On a plasma cutter's carriage, grooved track rollers run along guide shafts, and the rollers on one side need an axle that can be adjusted to take up play, by at least 0.8 mm each way. The roller has a 12 mm bore, is 15.9 wide with an inner ring of 19 mm outside diameter, and its middle stands 35 mm above a 10 mm plate with a reamed 10 mm hole; once the machine is assembled, only the plate's underside can be reached. The shaft loads the roller with up to about 450 N parallel to the axle, 20.65 mm from its axis, and 1,200 axles are used a year.

Turning the axle shifts the roller if its journal is off centre. A throw of 1 mm gives 1 mm each way.

The axle is turned from 19 mm hexagon bar. The hexagon is left 26 mm high and seats on the plate, where it takes the overturning moment of 450 x 0.0207 = 9.3 N m. Above it a 16 mm boss keeps the roller's outer ring clear. The journal is 15.65 long, 0.25 shorter than the ring, so an M6 screw and washer in its end clamp the ring.

The 9.97 mm shank is 9 long and ends inside the plate, so a nut on the M8 tail pulls the hexagon down tight. A nut drawn to 10 kN puts 320 N/mm² in the 6.3 mm thread relief, hence 42CrMo4. A 4 mm key socket in the tail allows adjustment from below.

The part in FreeCAD (millimetres):

```python
"""Eccentric axle. A key in its tail turns it from under the plate, with the machine in one piece."""

import math

import FreeCAD as App
import Part
from FreeCAD import Vector

ROLLER_BORE = 12
ROLLER_W = 15.9
ROLLER_Z, AXLE_AF, AXLE_SHANK, THROW = 35, 19, 10, 1
AXLE_HEX_H, AXLE_BOSS, AXLE_SHANK_L, AXLE_TAIL = 26, 16, 9, 19.5
AXLE_THREAD, AXLE_RELIEF_D, AXLE_RELIEF_W, AXLE_KEY = 8, 6.3, 2.5, 4
AXLE_SEAT, AXLE_TOP = ROLLER_Z - ROLLER_W / 2, ROLLER_Z + ROLLER_W / 2 - 0.25
JOURNAL_D, SHANK_D = ROLLER_BORE - 0.02, AXLE_SHANK - 0.03
PITCH = {3: 0.5, 4: 0.7, 5: 0.8, 6: 1, 8: 1.25, 10: 1}  # coarse threads, but M10 x 1

AXLE_TAP = (6, 12)  # thread, depth
AXLE_KEY_HOLE = (AXLE_KEY + 0.1, AXLE_KEY + 1, AXLE_KEY + 0.8)  # diameter, depth, countersink


def core(thread):
    """The tap drill."""
    return round(thread - PITCH[thread] + 0.01, 1)


def round_bar(d, z0, z1, x=0):
    """A cylinder parallel to the z axis."""
    return Part.makeCylinder(d / 2, z1 - z0, Vector(x, 0, z0))


def hex_bar(across, z0, z1):
    """A hexagonal bar on the z axis, with a corner on +x."""
    r = across / 2 / math.cos(math.pi / 6)
    points = [Vector(r * math.cos(i * math.pi / 3), r * math.sin(i * math.pi / 3), z0) for i in range(6)]
    return Part.Face(Part.makePolygon(points + points[:1])).extrude(Vector(0, 0, z1 - z0))


def rims(part, *heights):
    """The round edges at these heights."""
    return [
        e for e in part.Edges
        if isinstance(e.Curve, Part.Circle) and any(abs(e.CenterOfMass.z - z) < 1e-4 for z in heights)
    ]


def axle(throw):
    """Stands on z = 0. The roller's journal lies `throw` off the shank, so that turning the hexagon takes up the play."""
    stud = hex_bar(AXLE_AF, 0, AXLE_HEX_H)
    stud = stud.fuse(round_bar(SHANK_D, -AXLE_SHANK_L, 0)).removeSplitter()
    stud = stud.makeChamfer(0.5, rims(stud, -AXLE_SHANK_L))
    stud = stud.fuse(round_bar(AXLE_RELIEF_D, -AXLE_TAIL, 0)).removeSplitter()
    stud = stud.fuse(round_bar(AXLE_THREAD, -AXLE_TAIL, -AXLE_SHANK_L - AXLE_RELIEF_W)).removeSplitter()
    stud = stud.makeChamfer(0.8, rims(stud, -AXLE_TAIL))
    stud = stud.fuse(round_bar(AXLE_BOSS, AXLE_HEX_H, AXLE_SEAT, throw)).removeSplitter()
    stud = stud.fuse(round_bar(JOURNAL_D, AXLE_SEAT, AXLE_TOP, throw)).removeSplitter()
    stud = stud.makeChamfer(0.5, rims(stud, AXLE_TOP))

    # a blind thread has room for the tap's lead
    thread, depth = AXLE_TAP
    drilled = depth + 2.5 * PITCH[thread]
    stud = stud.cut(round_bar(thread, AXLE_TOP - depth, AXLE_TOP, throw))
    return stud.cut(round_bar(core(thread), AXLE_TOP - drilled, AXLE_TOP, throw))


stud = axle(THROW)
key_d, key_depth, key_sink = AXLE_KEY_HOLE
stud = stud.cut(round_bar(key_d, -AXLE_TAIL, key_depth - AXLE_TAIL))
stud = stud.cut(Part.makeCone(key_sink / 2, key_d / 2, (key_sink - key_d) / 2, Vector(0, 0, -AXLE_TAIL)))
stud = stud.cut(hex_bar(AXLE_KEY, -AXLE_TAIL, AXLE_KEY - AXLE_TAIL))

result = stud.removeSplitter()
Part.show(result)
```
